One shaft in each gantry robot takes the motor's torque, turns a belt pulley and passes the drive on to a second axis. 300 a year.

Along the axis, from the middle of the pulley's toothed part:
- The pulley, bored 10.03 mm, reaches from -26 to +24 mm. It has an M4 set screw at -17 and one at +17 mm, both on the same side.
- Two 6800 ball bearings, 10 x 19 x 5 mm, are centred at ±28.5 mm. Both are pressed on, one from each end. The pulley's nose stops the one at -28.5 mm; the shaft must stop the other, and the pulley.
- The housing's outer walls are at ±37 mm.
- Coupling hubs, bored 10 mm, clamp the ends from -44 to -52.5 mm and from +46 to +54.5 mm.

Peak torque is 2.0 N m. The belt loads the pulley with up to 579 N. The air is dusty and nothing is oiled.

The shaft is turned from stainless 303, which needs no coating that would upset the fits.

From -32 to +32 mm it is ground to 10.006 mm, a light press fit in the bearings that still lets the pulley slide on. The ends are 9.99 mm, so that the bearings and hubs pass freely, and reach ±54 mm. That fills one hub and all but 0.5 mm of the other.

A collar of 12 mm diameter, from +24 to +26 mm, stops the pulley on one face and the bearing on the other. A relief of 9.6 mm diameter on each side lets both seat squarely.

Each set screw gets a flat 7 mm long and 1 mm deep, so it holds torque and its burr cannot jam the pulley.

Each bearing carries 290 N. Taking the belt's pull as a point load, bending in the middle is 290 × 28.5/98 = 84 MPa. Torsion at a relief is 2,000/174 = 12 MPa. Both are low for this steel.

The model, in CadQuery:

```python
"""Through shaft."""

import cadquery as cq

SET_SCREW_X = 17
HOUSING_W = 74
BEARING_BORE = 10
BEARING_W = 5
BEARING_X = 28.5
SEAT_D, STUB_D, STUB_L = 10.006, 9.99, 17       # 10 k5 in the bearings, 10 h7 in the clamp hubs
FLAT_L, FLAT_DEPTH = 7, 1
COLLAR_D, COLLAR_L, RELIEF_D, RELIEF_L = 12, 2, 9.6, 0.9                                # stops the pulley and one bearing
BEARING_IN = BEARING_X - BEARING_W / 2
COLLAR_AT = BEARING_IN - COLLAR_L
SEAT_END = BEARING_X + BEARING_W / 2 + 1
STUB_END = HOUSING_W / 2 + STUB_L
SIDES = (-1, 1)

relief = (
    cq.Workplane("XY", origin=(0, 0, COLLAR_AT - RELIEF_L))
    .circle(SEAT_D)
    .circle(RELIEF_D / 2)
    .extrude(COLLAR_L + 2 * RELIEF_L)
)
collar = cq.Workplane("XY", origin=(0, 0, COLLAR_AT)).circle(COLLAR_D / 2).extrude(COLLAR_L)
flats = (
    cq.Workplane("XY")
    .pushPoints([(-BEARING_BORE / 2, 0, s * SET_SCREW_X) for s in SIDES])
    .box(2 * FLAT_DEPTH, BEARING_BORE, FLAT_L)
)

result = (
    cq.Workplane("XY")
    .cylinder(2 * SEAT_END, SEAT_D / 2)
    .union(cq.Workplane("XY").cylinder(2 * STUB_END, STUB_D / 2))
    .cut(relief)
    .union(collar)
    .faces("<Z or >Z")
    .edges()
    .chamfer(0.5)
    .cut(flats)
)
```
